Inside a liquid chiller, an upright wall holds the condenser behind the air filter and props the lid. In mm from centre line (x, right positive), front face (y) and floor (z), its front is at y 72, on a deck at z 72.5 with screws at x ±80, y 84; side panels screw on at x ±186.6, y 86, z 270 and 480. As (x, z), the wall meets the condenser's screws (±145, 118 and 358), the shelf's (-60 and 174, 429), a drive bracket's (-133 and -115, 448), a cable grommet for a 20 mm hole at (-75, 455), a 265.4 x 287.4 filter rim at (0, 238) with magnets at (±100, 400), a 48 mm pinion, 6 wide, at (-158, 410), y 86, and a 45 mm filler neck sliding in from behind at x 110, above z 459; the 45° fascia's screws (-174, -72 and 174, 524) land on a plane rising from z 501, 200 N may press on the lid (underside z 552.8), and we build 2,000 yearly.

Magnets have to hold the filter on this wall, so it is steel: 1.5 mm DC01, punched, bent, welded and powder-coated. The 266 x 288 mm window leaves the filter's rim 0.3 mm a side, which keeps air from going round it.

Above z 501 the wall leans back at 45°, so the fascia's screws enter square. It ends 0.1 mm under the lid and props it. With 200 N spread along that edge, 51.5 mm behind the upright part, the bend sees 10,300 N mm. Beside the neck's notch 301 mm of width remain, or 113 mm³, which gives 91 MPa. DC01 may yield from 140 MPa, so the wall bears a push that is spread. Beyond the notch, though, stands a strip only 40.5 mm wide, or 15 mm³: 200 N there would mean 680 MPa, nearly five times what it bears, and the plain strip would bend. So a 1.5 mm gusset is welded behind it at x 155, from z 460 to just under the top edge and 24 mm deep at the bend. Its 144 mm³ see 72 MPa there. Above, it tapers: 22 mm before the edge it is 15 mm deep, and its 56 mm³ see 4,400 N mm, or 79 MPa, the most along its slope. The upright part below sees the same 10,300 N mm, too much for plain sheet, so a piece of 20 x 20 x 1.5 mm steel tube, welded between the gusset and the side flange, passes it on as a twist. That gives 10 MPa in the tube and 515 N on each of the 20 mm welds along its top and bottom, and the flange's own 144 mm³ see 72 MPa. The side panel's upper screw ends inside the tube, and a 10 mm hole in the gusset drains the tube when the wall is washed for coating. A push beyond the notch alone still needs testing.

The 58 mm notch lets the neck slide in. The pinion turns in a 9 mm slot whose edges, 1.5 mm away on each side, keep it from walking off its shaft. Flanges 24 mm deep take the side panels. Their M4 threads sit in extruded collars, because 1.5 mm alone holds only two turns.

The part in CadQuery (millimetres):

```python
"""Bulkhead."""

from math import cos, radians, sin, sqrt
import cadquery as cq

UP = cq.Vector(0, 0, 1)
SIDES = (-1, 1)
HALF = 190.5
HEIGHT = 554
SKIN, SHEET, BASE_T = 1.2, 1.5, 2.5
DIMPLE = 2.7
COLLAR = 1.3
FRAME = HALF - SKIN - DIMPLE
WALL_Y = 72  # bulkhead's front face
FLANGE = 24
LIP_Y = 9
CLEAR = {3: 3.4, 4: 4.5, 5: 5.5, 6: 6.6}
CASTOR_H = 70
DECK = CASTOR_H + BASE_T
SLOPE_Z = 475
SLOPE = cq.Plane((0, LIP_Y, SLOPE_Z), (1, 0, 0), (0, -1, 1))
CAP_X = 110
BOSS_DEEP, BOSS_ROW, BOSS_X = 26, 95, (-174, -72, 174)
TAKE_Z = 394
SPINDLE_L = 300
JOURNAL_L = 5
MODULE, GEAR_TEETH, PINION_TEETH, GEAR_W, MESH_ANGLE = 1.5, 40, 30, 6, 18
GEAR_X = -SPINDLE_L / 2 - JOURNAL_L
PINION_Z = TAKE_Z + sin(radians(MESH_ANGLE)) * MODULE * (GEAR_TEETH + PINION_TEETH) / 2
DRIVE_X = GEAR_X + 12  # the gear motor's face
COIL_Z = 238
COIL_SCREW_X = 145
COIL_SCREW_Z = 120
WINDOW = (266, 288)
GROMMET_D = 20
GROMMET = (-75, 455)
WALL_SEATS = [(WALL_Y + 14, z) for z in (270, 480)]
COIL_SEATS = [(s * COIL_SCREW_X, COIL_Z + t * COIL_SCREW_Z) for s in SIDES for t in SIDES]
BULKHEAD_SCREWS = [(s * 80, WALL_Y + 12) for s in SIDES]
SHELF_SCREWS = [(x, 429) for x in (-60, 174)]
DRIVE_SCREWS = [(DRIVE_X + dx, 448) for dx in (10, 28)]
FASCIA_SCREW_D = 3.5
GUSSET_X, GUSSET_Z = 155, 460  # behind the strip beyond the filler neck


def block(x, y, z):
    size = [abs(b - a) for a, b in (x, y, z)]
    return cq.Workplane("XY", origin=(min(x), min(y), min(z))).box(*size, centered=False)


def fold(plane, span, line, t):
    """Sheet bent along a line, with the metal on the line's left, inside the bends, and an inside radius t."""
    p = [cq.Vector(*q) for q in line]
    lefts = [UP.cross(b - a).normalized() for a, b in zip(p, p[1:])]
    far = [q + (a + b) * (t / (1 + a.dot(b))) for q, a, b in zip(p, lefts[:1] + lefts, lefts + lefts[-1:])]
    length = span[1] - span[0]
    section = cq.Workplane(plane).workplane(offset=span[0])
    sheet = section.polyline(p + far[::-1]).close().extrude(length)
    for corners, radius in ((p[1:-1], 2 * t), (far[1:-1], t)):
        for corner in corners:
            middle = section.plane.toWorldCoords((corner.x, corner.y, length / 2)).toTuple()
            sheet = sheet.edges(cq.selectors.NearestToPointSelector(middle)).fillet(radius)
    return sheet


bend, foot = 2 * SHEET, DECK + 2 * SHEET
knee = SLOPE_Z - LIP_Y + WALL_Y - BOSS_DEEP * sqrt(2)  # above it, the wall lies parallel to the fascia
top = HEIGHT - SKIN - 0.1  # the top cover rests here

wall = (
    fold("YZ", (-179.5, 179.5), [(WALL_Y + top - knee, top), (WALL_Y, knee), (WALL_Y, foot)], SHEET)
    .union(block((bend - FRAME, FRAME - bend), (WALL_Y, WALL_Y + SHEET), (foot, 494)))
    .union(fold("YZ", (-108, 108), [(WALL_Y, 90), (WALL_Y, DECK), (WALL_Y + 20, DECK)], SHEET))
    .union(fold("XY", (125, 494), [(-FRAME, WALL_Y + FLANGE), (-FRAME, WALL_Y), (FRAME, WALL_Y), (FRAME, WALL_Y + FLANGE)], SHEET))
)

# Gusset, and the square tube that ties it to the side flange
core, crook = WALL_Y + SHEET / 2, knee - SHEET / 4  # inside the sheet, so that the gusset joins it
gusset = (
    cq.Workplane("YZ", origin=(GUSSET_X, 0, 0))
    .polyline([(core, GUSSET_Z), (core, crook), (core + 50, crook + 50), (core + 55, crook + 45), (WALL_Y + FLANGE, 494), (WALL_Y + FLANGE, GUSSET_Z)])
    .close()
    .moveTo(85.5, 480)
    .circle(5)  # drains the tube
    .extrude(SHEET)
)
ends = (GUSSET_X + SHEET, FRAME - SHEET)
tube = block(ends, (75.5, 95.5), (470, 490)).cut(block(ends, (77, 94), (471.5, 488.5)))
wall = wall.union(gusset).union(tube)

front = cq.Workplane("XZ", origin=(0, WALL_Y, 0))
wall = (
    wall.cut(front.center(0, COIL_Z).rect(*WINDOW).extrude(-SHEET))
    .cut(block((CAP_X - 29, CAP_X + 29), (WALL_Y, 130), (444, HEIGHT)))  # filler neck
    .cut(block((GEAR_X - GEAR_W - 1.5, GEAR_X + 1.5), (WALL_Y, WALL_Y + SHEET), (PINION_Z - 23, PINION_Z + 23)))  # keeps the pinion on its shaft
    .cut(front.pushPoints([GROMMET]).circle(GROMMET_D / 2).extrude(-SHEET))
)

# Screw clearances
wall = (
    wall.cut(cq.Workplane("XY", origin=(0, 0, DECK)).pushPoints(BULKHEAD_SCREWS).circle(CLEAR[4] / 2).extrude(SHEET))
    .cut(front.pushPoints(SHELF_SCREWS + COIL_SEATS + DRIVE_SCREWS).circle(CLEAR[4] / 2).extrude(-SHEET))
    .cut(
        cq.Workplane(SLOPE)
        .workplane(offset=-BOSS_DEEP - SHEET)
        .pushPoints([(x, BOSS_ROW) for x in BOSS_X])
        .circle((FASCIA_SCREW_D + 0.5) / 2)
        .extrude(SHEET)
    )
)

# Extruded and tapped holes
for s in SIDES:
    seats = cq.Workplane("YZ", origin=(s * FRAME, 0, 0)).pushPoints(WALL_SEATS)
    wall = wall.union(seats.circle((4 + SHEET) / 2).extrude(-s * (SHEET + COLLAR)))
    wall = wall.cut(seats.circle(4 / 2).extrude(-s * (SHEET + COLLAR)))

result = wall
```
